Each end of an air slide's stroke needs a soft stop that absorbs 0.16 J while up to 440 N of thrust keeps pushing. It plugs by hand into a 5 mm hole through 2.5 mm of metal, which opens to 6 mm behind, and holds the striking face 4 mm off its seat at rest. At one end the seat is the floor of a recess 12 mm across and 1 mm deep, and there metal meets metal after 1.8 mm of squeeze. Plan for 3,000 a year, indoors.

I mould it in urethane of 98 Shore A as one button with its own fastening. The head is 10 mm across and 4 mm high. With E at 60 MPa its stiffness is 60 × 78.5 / 4 = 1,180 N/mm. Setting ½kx² equal to 160 N mm plus 440x gives 1.0 mm and 1,200 N, so it stops short of the 1.8 mm where metal would meet. The stiffness is to be tested on samples.

Squeezed by a quarter, the head bulges to about 10 / √0.75 = 11.5 mm and still fits the 12 mm recess.

The 5.2 mm stem is a light squeeze in its hole. A 5.8 mm barb opens behind the 2.5 mm of metal, and the stem tapers to 4.4 mm so that it starts easily. The barb is soft enough to strip out of the mould.

The part in OpenSCAD (millimetres):

```openscad
// Bumper. Urethane button. Origin: under its head.

$fn = 96;

LEAD = 0.3;  // length of the barb at its full diameter
DRAFT = tan(1);
MOUTH_LEAD = 0.5;
BUMPER_D = 10;
BUMPER_H = 4;
STEM_D = 5.2;
STEM_L = 4.5;
STEM_TIP_D = 4.4;
STEM_BARB_D = 5.8;
STEM_BARB_AT = 2.5;

// Points of the rounded rim, from the drafted side up to the top face
function rim(steps = 24) =
    let (
        side = atan(DRAFT),
        y = BUMPER_H - MOUTH_LEAD,
        x = BUMPER_D / 2 - DRAFT * y - MOUTH_LEAD / cos(side)
    )
    [for (i = [0 : steps])
        let (a = side + (90 - side) * i / steps)
        [x + MOUTH_LEAD * cos(a), y + MOUTH_LEAD * sin(a)]];

module half() {
    polygon(concat(
        [
            [0, -STEM_L],
            [STEM_TIP_D / 2, -STEM_L],
            [STEM_BARB_D / 2, -STEM_BARB_AT - LEAD],
            [STEM_BARB_D / 2, -STEM_BARB_AT],
            [STEM_D / 2, -STEM_BARB_AT],
            [STEM_D / 2, 0],
            [BUMPER_D / 2, 0]
        ],
        rim(),
        [[0, BUMPER_H]]
    ));
}

rotate_extrude() half();
```
